The rotor of a small outrunner motor needs an upper end that joins its magnet ring to the shaft and seats the propeller. Heights are above the motor's mounting face.

1. Shaft: 5.23 mm h5 seat from 11.5 to 14.9 mm, with a 6.2 mm collar below it.
2. Propeller: hub 12.4 mm across, bore 5.1 mm, resting at 15.3 mm and clamped with 500 N.
3. Steel ring: bore 19.2 mm H7, outside 20.8 mm, upper edge at 11 mm.
4. Twelve magnets inside the ring: 3 mm wide, 7.8 to 9.6 mm from the axis, tops at 10.2 mm. They need even spacing while their adhesive sets.
5. Fixed coils reach 11.1 mm high, out to 6.5 mm from the axis, and need cooling air.

It turns at up to 44,400 rpm and carries 0.048 N m. Imbalance shakes the camera picture. Grass and dust get in. 8,000 a year.

At 44,400 rpm the ring's seat, the hub bore and both faces must run true to each other. The seat, bore and lower face are turned in one chucking, and the upper face is then turned true to the bore. 7075-T6 keeps the mass low and holds a press fit.

The hub is reamed to 5.2 mm H7, which is 0.013 to 0.030 mm tight on the shaft. The spigot is 19.26 mm h7, pressed into the ring. Its lower edge is notched twelve times, 3.05 mm wide, leaving fingers 1.2 mm tall that space the magnets. The notch floors stop them at 10.2 mm, so no separate jig sets their pitch.

Four milled windows, together about 120 mm², let air onto the coils. The spokes between them are 2.4 mm wide and thicken from 1.4 mm at the rim to 2.6 mm at the hub. The underside at 11.5 mm clears the coils by 0.4 mm. A raised 9 mm seat carries the propeller.

The model, in CadQuery:

```python
"""Bell top."""

import cadquery as cq

BOND, LEAD_IN = 0.05, 0.2  # play of a magnet in its notch, chamfer at the lower end of the bore and of the spigot
STATOR_H = 6
STATOR_Z = 4.2
MAGNETS = 12
MAGNET_W = 3
BELL_D = 20.8
RING_BORE = 19.2
RING_TOP = 11
RING_PRESS, FINGER_L = 0.06, 1.2  # the bell top's spigot is pressed into the ring, and its twelve fingers space the magnets
RIM_TOP, RIM_BORE, SEAT_D, SEAT_Z, CONE_TOP = 11.7, 17.6, 9, 15.3, 14.3
HUB_UNDER = 11.5
HUB_UNDER_D = 14
HUB_BORE = 5.2
SPOKES, SPOKE_W, WINDOW_R, WINDOW_CORNER = 4, 2.4, (5, 8.8), 1.1


def revolved(points):
    """A round piece: its half section (radius, height), revolved about z."""
    return cq.Workplane("XZ").polyline(points).close().revolve(360, (0, 0), (0, 1))


MAGNET_TOP = STATOR_Z + STATOR_H
FINGER_Z, SPIGOT_R, NOTCH_FOR_MAGNET = MAGNET_TOP - FINGER_L, (RING_BORE + RING_PRESS) / 2, MAGNET_W + BOND
BELL_UNDERSIDE = [(RIM_BORE / 2, FINGER_Z), (RIM_BORE / 2, RING_TOP), (HUB_UNDER_D / 2, HUB_UNDER), (HUB_BORE / 2 + LEAD_IN, HUB_UNDER),
                  (HUB_BORE / 2, HUB_UNDER + LEAD_IN)]
BELL_TOPSIDE = [(SEAT_D / 2, SEAT_Z), (SEAT_D / 2, CONE_TOP), (BELL_D / 2, RIM_TOP)]
BELL_SPIGOT = [(BELL_D / 2, RING_TOP), (SPIGOT_R, RING_TOP), (SPIGOT_R, FINGER_Z + LEAD_IN), (SPIGOT_R - LEAD_IN, FINGER_Z)]


def bell_window():
    quadrant = cq.Workplane("XY", origin=(SPOKE_W / 2, SPOKE_W / 2, 0)).box(BELL_D, BELL_D, SEAT_Z, centered=False)
    return (
        cq.Workplane("XY")
        .circle(WINDOW_R[1])
        .circle(WINDOW_R[0])
        .extrude(SEAT_Z)
        .intersect(quadrant)
        .edges("|Z")
        .fillet(WINDOW_CORNER)
    )


window = bell_window().val()
windows = cq.Workplane("XY").polarArray(0, 0, 360, SPOKES).eachpoint(lambda loc: window.moved(loc))
notches = (
    cq.Workplane("XY")
    .polarArray(0, 0, 360, MAGNETS)
    .box(BELL_D, NOTCH_FOR_MAGNET, MAGNET_TOP, centered=(False, True, False), combine=False)
)

bell = revolved([*BELL_UNDERSIDE, (HUB_BORE / 2, SEAT_Z), *BELL_TOPSIDE, *BELL_SPIGOT]).cut(windows).cut(notches)

result = bell
```
